Design the support that carries the cold stage of a satellite's detector cooler on its warm base. The cold stage runs at 180 K and the base at about 275 K, and every milliwatt that leaks across makes the detector warmer.

- Datum: top of the base's shoulder, on the common axis.
- Base and cold stage each have a spigot, 41.9 mm across and 6 mm long, facing each other.
- Their shoulders stand 39 mm apart and must be held at that distance.
- The cold stage weighs about 0.6 kg. At launch it pulls sideways with 30 N, 110 mm beyond the base's spigot.
- Leak less than 0.2 W.
- Vacuum. Two a year.

The leak decides the material. A phenolic laminate conducts about 0.3 W/m K; aluminium of the same shape would carry over 500 times as much.

A thin tube is the stiffest way to use little section. Mine is 44 mm outside and 42 mm inside, with a 1 mm wall, or 135 mm2. Between the spigot ends 27 mm are free, so it leaks 0.3 x 0.000135 x 95 / 0.027 = 0.14 W. The launch load bends it with 3.3 N m; over a section modulus of 1,420 mm3 that is 2.3 MPa, which is small for the laminate. The wall could be thinner for strength, but would be hard to turn and handle.

Both ends are faced square at 39 mm, so the shoulders set the distance and the bonded spigots only hold. The bore leaves 0.05 mm all round for adhesive. Turning gives the wall and the square ends without any tool of its own.

CAD program (build123d, mm):

```python
"""Cooler ring."""

import functools
from collections import namedtuple
from build123d import *

Arc = namedtuple("Arc", "x y")  # in an outline: the point that an arc between its neighbours passes through
COLD_FREE = 60
COLD_GAP = 3
COOLER_FLANGE = (88, 6)
COOLER_STEP = (66, 3)
Z_HUB = COLD_FREE - COLD_GAP - COOLER_FLANGE[1]  # the back of the cold stage's flange, from the underside of the base's flange
COOLER_RING = (44, 42, Z_HUB - COOLER_FLANGE[1] - 2 * COOLER_STEP[1])


def sketch(plane, points):
    """A closed outline. A point is (x, y), (x, y, corner radius) or an Arc."""
    with BuildSketch(plane) as face:
        with BuildLine():
            for before, point, after in zip(points[-1:] + points, points, points[1:] + points[:1]):
                if isinstance(point, Arc):
                    ThreePointArc(before[:2], tuple(point), after[:2])
                elif not isinstance(after, Arc):
                    Line(point[:2], after[:2])
        make_face()
        for point in points:
            if len(point) == 3:
                fillet(face.vertices().sort_by_distance((*point[:2], 0))[0], point[2])
    return face.sketch


def chamfered(points):
    """The half section through (diameter, z) or (diameter, z, chamfer)."""
    outline = []
    for before, point, after in zip(points[-1:] + points, points, points[1:] + points[:1]):
        here = Vector(point[0] / 2, point[1])
        if len(point) == 3:
            outline += [tuple(here + (Vector(p[0] / 2, p[1]) - here).normalized() * point[2])[:2] for p in (before, after)]
        else:
            outline.append(Arc(here.X, here.Y) if isinstance(point, Arc) else (here.X, here.Y))
    return outline


def turned(points, mode=Mode.ADD):
    revolve(sketch(Plane.XZ, chamfered(points)), Axis.Z, mode=mode)


def tube(outside, bore, length, lead_in=0):
    ends = (lead_in,) if lead_in else ()
    turned([(bore, 0, *ends), (outside, 0, *ends), (outside, length, *ends), (bore, length, *ends)])


@functools.cache
def ring(outside, bore, length):
    with BuildPart() as part:
        tube(outside, bore, length)
    return part.part


result = ring(*COOLER_RING)
```
